We need the plate that ties a robot arm's pedestal to the workshop floor. Take its centre as the datum, with x and y parallel to its sides.

- Floor: four M16 anchors at (±190, ±190) mm, on a plinth 550 mm square.
- Pedestal: eight mild-steel panels stand on the top face in a regular octagon, 426 mm across flats outside and 413 mm inside. Two pairs of flats are square to x and y.
- Load: 2,000 N m of tilting in any direction and 900 N m of twist about the vertical.
- The arm is lifted in by a small hoist, so spare mass is unwelcome.
- Dry, dusty workshop; people walk past the edges.

Quantity: 24 a year.

The plate must carry the anchors' pull into the panels without much bending. Mild steel S235 welds directly to them, and laser cutting needs no tool at this volume.

Tilting across a diagonal is worst: 2,000 / 0.537 = 3.7 kN on one anchor. It pulls 56 mm outside the panel. Over the panel's 176 mm foot, a 12.7 mm plate sees 3,700 × 56 / (176 × 12.7² / 6) = 44 MPa, well under yield.

The outline is 480 mm square. Its R64 corners still leave 35 mm of metal outside each hole and take away the points that a foot would catch. The 18 mm holes give the M16 anchors 2 mm of play.

An octagonal opening, 356 mm across flats, follows the panels. It leaves a 28 mm ledge inside them and saves about 10 kg.

CAD program (CadQuery, mm):

```python
"""Foot plate."""

import cadquery as cq

FOOT, FOOT_T, FOOT_R, FOOT_OPENING = 480, 12.7, 64, 356
ANCHOR_SQUARE, ANCHOR_HOLE = 380, 18  # M16 anchors

square = cq.Workplane("XY").rect(FOOT_OPENING, FOOT_OPENING).extrude(FOOT_T)
opening = square.intersect(square.rotate((0, 0, 0), (0, 0, 1), 45))

plate = (
    cq.Workplane("XY")
    .rect(FOOT, FOOT)
    .extrude(FOOT_T)
    .edges("|Z")
    .fillet(FOOT_R)
    .faces(">Z")
    .workplane(origin=(0, 0, FOOT_T))
    .rarray(ANCHOR_SQUARE, ANCHOR_SQUARE, 2, 2)
    .hole(ANCHOR_HOLE)
    .cut(opening)
)

result = plate
```
